- A red marker light's lens in the body cover of an indoor robot. It spreads the light of a short LED strip.
- Datum: the cover's outer face.
- The cover is 2.4 mm thick there, with an opening of 60.4 x 12.4 mm whose corners have a 3 mm radius.
- The LED strip is 48 x 8 x 2 mm, gives off 0.3 W and is stuck to the lens from behind. The lens also has to hold it in line.
- The lens goes in from inside the cover and must not be pushed out or in by a finger.
- It should be visible from the side as well as from the front.
- 120 a year.

Clear resin with a red tint, printed and left unpainted, makes lens and strip holder in one piece. At 0.3 W heat is no concern.

The front part is 60 x 12 mm and fits the opening with 0.2 mm all round. Behind the cover a 1.6 mm thick rim reaches 2.5 mm further on every side. It gives the glue a flat face, and a finger pushing from outside loads that joint over the whole rim.

The lens stands 1.45 mm proud of the cover, with a 1 mm chamfer, so light also leaves sideways. A groove of 50 x 8.6 mm in the back locates the strip. It is 2.55 mm deep, so the 2 mm strip lies below the rim, and almost 3 mm of resin stays in front of it to spread the light.

The part in CadQuery (millimetres):

```python
"""Red light guide."""

import cadquery as cq

BOND = 0.05  # glue line
WALL = 2.4
TAIL_L = 60
TAIL_W = 12

length = TAIL_L
width = TAIL_W
radius = 3

flange = (
    cq.Workplane("XY")
    .workplane(offset=-WALL - BOND)
    .rect(length + 5, width + 5)
    .extrude(-1.6)
    .edges("|Z")
    .fillet(radius + 2.5)
)

lens = (
    cq.Workplane("XY")
    .workplane(offset=-WALL - BOND)
    .rect(length, width)
    .extrude(WALL + 1.5)
    .edges("|Z")
    .fillet(radius)
    .faces(">Z")
    .edges()
    .chamfer(1)
)

pocket = (
    cq.Workplane("XY")
    .workplane(offset=-1.5)
    .rect(length - 10, 8.6)
    .extrude(-4)
    .edges("|Z")
    .fillet(1)
)

result = flange.union(lens).cut(pocket)
```
